Two of these side plates, 48 mm apart, make the fixed jaw of a rail clamp under a 100 mm square beam (99 to 101 mm as rolled). Measured from the beam's middle, a 35 mm pivot pin for the swinging hook sits 155 mm in front and 10 mm up. The rail's web, 13 to 17 mm thick, bears on a face 68 mm in front, where the hook presses it 155 to 205 mm below the middle. The head above it is up to 70 mm wide and must hang from this jaw. A post stands on the beam from 35 mm behind its middle. At 210 bar each plate takes 49 kN at the pivot and 23 kN from the web. It lands in ballast; 100 a year.

The plate has to carry a pivot, find the rail and survive stones, so it is laser-cut 16 mm wear plate of 450 HB, preheated for welding. The pin hole is reamed in line with its partner's after welding.

A lug of 62 mm radius surrounds the pin; 49,000 / (35 × 16) is 88 MPa of bearing. Below it, a notch 35 mm deep takes one side of the head, and the lip under it carries the rail. The nose runs down to a point 230 mm below the beam's middle, which slips in beside the web.

Behind the notch the plate is 83 mm wide. The web force acts about 78 mm below the notch's top corner, giving 23,000 × 78 / 18,400 = 98 MPa before the effect of the 8 mm corner radius. The beam opening is 101.6 mm high and open at the back. Above the beam the plate stops 33 mm behind the middle, clear of the post.

The model, in CadQuery:

```python
"""Cheek. One side of the fixed jaw: the pivot's lug, the notch for the rail's head and the point that finds the rail."""

from math import acos, atan2, cos, degrees, dist, radians, sin
import cadquery as cq

BEAM = 100
BEAM_Z = 230  # its middle, above the tips of the fixed jaws
BEAM_PLAY, OPENING_R = 1.6, 8  # the plates pass over hollow section to AS/NZS 1163 or EN 10219: 99 to 101 across, corners from R8
LEAD_IN = 0.5
CORNER_R = 8
PIVOT = (-155, 10)
CHEEK_T = 16
LUG_R = 62
CHEEK_BACK = 33  # where it ends above the beam, short of the post
NOTCH_MOUTH, NOTCH_TOP, NOTCH_BACK, NOTCH_FLOOR = (-130, -95), -102, -33, -148  # for AS 1085.1 rail of 41 to 60 kg/m: head 63 to 70 wide, web 13 to 17
LIP_X, LIP_TOP, LIP_FOOT, TIP_X, CHEEK_HEEL = -68, -159, -206, -45, -148  # lip and point fit between head and foot of the 41 kg rail
CHEEK_TOP = PIVOT[1] + LUG_R
PIVOT_D = 35


def polar(radius, angle, centre=(0, 0)):
    return centre[0] + radius * cos(radians(angle)), centre[1] + radius * sin(radians(angle))


def tangent(point, centre, radius, side):
    """Where a line from a point touches a circle; side 1 lies anticlockwise of the point."""
    bearing = degrees(atan2(point[1] - centre[1], point[0] - centre[0]))
    return polar(radius, bearing + side * degrees(acos(radius / dist(point, centre))), centre)


def beam_opening():
    """A plate slides on with play, and is tacked against the beam's top and its front, toward -X."""
    return (
        cq.Workplane("XY")
        .box(1.5 * BEAM + BEAM_PLAY, BEAM + BEAM_PLAY, CHEEK_T)
        .edges("|Z")
        .fillet(OPENING_R)
        .translate((BEAM / 4 + BEAM_PLAY / 2, -BEAM_PLAY / 2, 0))
    )


notch = [NOTCH_MOUTH, (NOTCH_BACK, NOTCH_TOP), (NOTCH_BACK, NOTCH_FLOOR), (LIP_X, LIP_TOP)]
lug_start = tangent(NOTCH_MOUTH, PIVOT, LUG_R, -1)

cheek = (
    cq.Workplane("XY")
    .workplane(offset=-CHEEK_T / 2)
    .moveTo(*lug_start)
    .polyline(
        [*notch, (LIP_X, LIP_FOOT), (TIP_X, -BEAM_Z), (BEAM / 2, CHEEK_HEEL), (BEAM / 2, 0),
         (CHEEK_BACK, 0), (CHEEK_BACK, CHEEK_TOP), (PIVOT[0], CHEEK_TOP)],
        includeCurrent=True,
    )
    .threePointArc(polar(LUG_R, 180, PIVOT), lug_start)
    .close()
    .extrude(CHEEK_T)
    .edges("|Z")
    .filter(lambda e: any(dist(e.Center().toTuple()[:2], corner) < 0.01 for corner in notch))
    .fillet(CORNER_R)
    .cut(beam_opening())
)

# A bored hole through the plate, with a lead-in at each face.
cheek = (
    cheek.faces(">Z")
    .workplane(origin=(*PIVOT, 0))
    .hole(PIVOT_D)
    .edges("%CIRCLE")
    .filter(lambda e: abs(e.radius() - PIVOT_D / 2) < 0.01)
    .chamfer(LEAD_IN)
)

result = cheek
```
